With its tail propped, this part passes the handle's push to a circuit breaker's contacts; once the prop slips away, it must fold 71° and let them open. It turns on a 2.2 mm pin and takes a 1.5 mm wire link 3.8 mm from it, which pushes with 21 N on an arm of 2.3 mm; the prop presses back square to the line through pin and link, its edge 8.65 mm from the pin, and must be pushed aside when the part swings back, up to a 2 mm post 4 mm from the pin and 48° off that line. Measured from the pole's middle plane, it has from 0.8 to 4.7 mm, with the prop at 2.6 to 4.6 mm and a spring, 4.6 mm inside, round the pin below that; the housing is warmed by about 9 W, and 1,000,000 are needed a year.

A latch that creeps would change the point of tripping, and this one stands loaded for years in a warm housing. I therefore chose PPS-GF40, which stays stiff when warm, and moulded it.

The tail is long compared with the link's arm, so the prop carries little: 21 N x 2.3 mm / 9 mm = about 5 N. That keeps the friction low for whatever has to pull the prop away. The tail ends at 9.35 mm and so overlaps the prop by 0.7 mm. Its underside there is flat and in line with the pin.

The far corner of the tip is bevelled, so that it pushes the prop aside on the way back.

The body is 2 mm thick, level with the prop, and 3.4 mm wide round the link's 1.7 mm hole. A hub of 4.2 mm lengthens the 2.35 mm bore to 3.7 mm, which steadies the latch on its pin and centres the spring.

The model, in build123d:

```python
"""Latch. Origin on its pin, tail along X. With the link it forms a knee that folds once the tail loses its prop."""

from contextlib import contextmanager
from math import asin, degrees
from build123d import *

def polar(r, angle):
    return Vector(r, 0).rotate(Axis.Z, angle)


DRAFT = 0.6
HUB_D = 4.2
LINK_D = 1.5
LATCH_R, LATCH_A, KNEE_R, KNEE_A, TAIL, CATCH = 13.2, 104, 3.8, -28, 9, 0.7  # the link always passes 1.4 or more beside the latch pin
PIN_BORE = 2.35
ARM_Z = 0.9
LEVER_Z = 2.6
LEVER_T = 2
PROP_A = LATCH_A - degrees(asin(TAIL / LATCH_R))  # the latch's tail presses straight at the pivot that the prop turns on, LATCH_R from the latch's pin


def level(z):
    return Plane.XY.offset(z)


def discs(d, *centres, mode=Mode.ADD):
    with Locations(*centres):
        Circle(d / 2, mode=mode)


def bars(width, *points):
    """Round-ended bars from each point to the next."""
    for a, b in zip(points, points[1:]):
        SlotCenterPoint((Vector(a) + Vector(b)) / 2, b, width)


@contextmanager
def drafted(z, amount, mode=Mode.ADD, both=False, angle=DRAFT):
    """A sketch at height z that is extruded along Z, its walls leaning in by the draft."""
    with BuildSketch(level(z), mode=Mode.PRIVATE) as sketch:
        yield sketch
    for height in (amount, -amount) if both else (amount,):
        prisms = [Solid.extrude(face, (0, 0, height)) for face in sketch.sketch.faces()]
        add([p.draft(p.faces().filter_by(Plane.XY, reverse=True), Plane((0, 0, z), z_dir=(0, 0, height)), angle) for p in prisms], mode=mode)


knee, tip = polar(KNEE_R, KNEE_A - PROP_A + 90), TAIL + CATCH / 2
with BuildPart() as part:
    with BuildSketch(level(LEVER_Z)):
        bars(3.4, (0, 0), knee)
        Polygon((KNEE_R, -1.2), (tip - 1.8, 0), (tip, 0), (tip - 0.1, 0.7), (tip - 0.7, 1.4), (KNEE_R, 1.7), align=None)
        discs(LINK_D + 0.2, knee, mode=Mode.SUBTRACT)
    extrude(amount=LEVER_T)
    with drafted(LEVER_Z + LEVER_T, ARM_Z - LEVER_Z - LEVER_T):
        Circle(HUB_D / 2)
    Hole(PIN_BORE / 2)

result = part.part
```
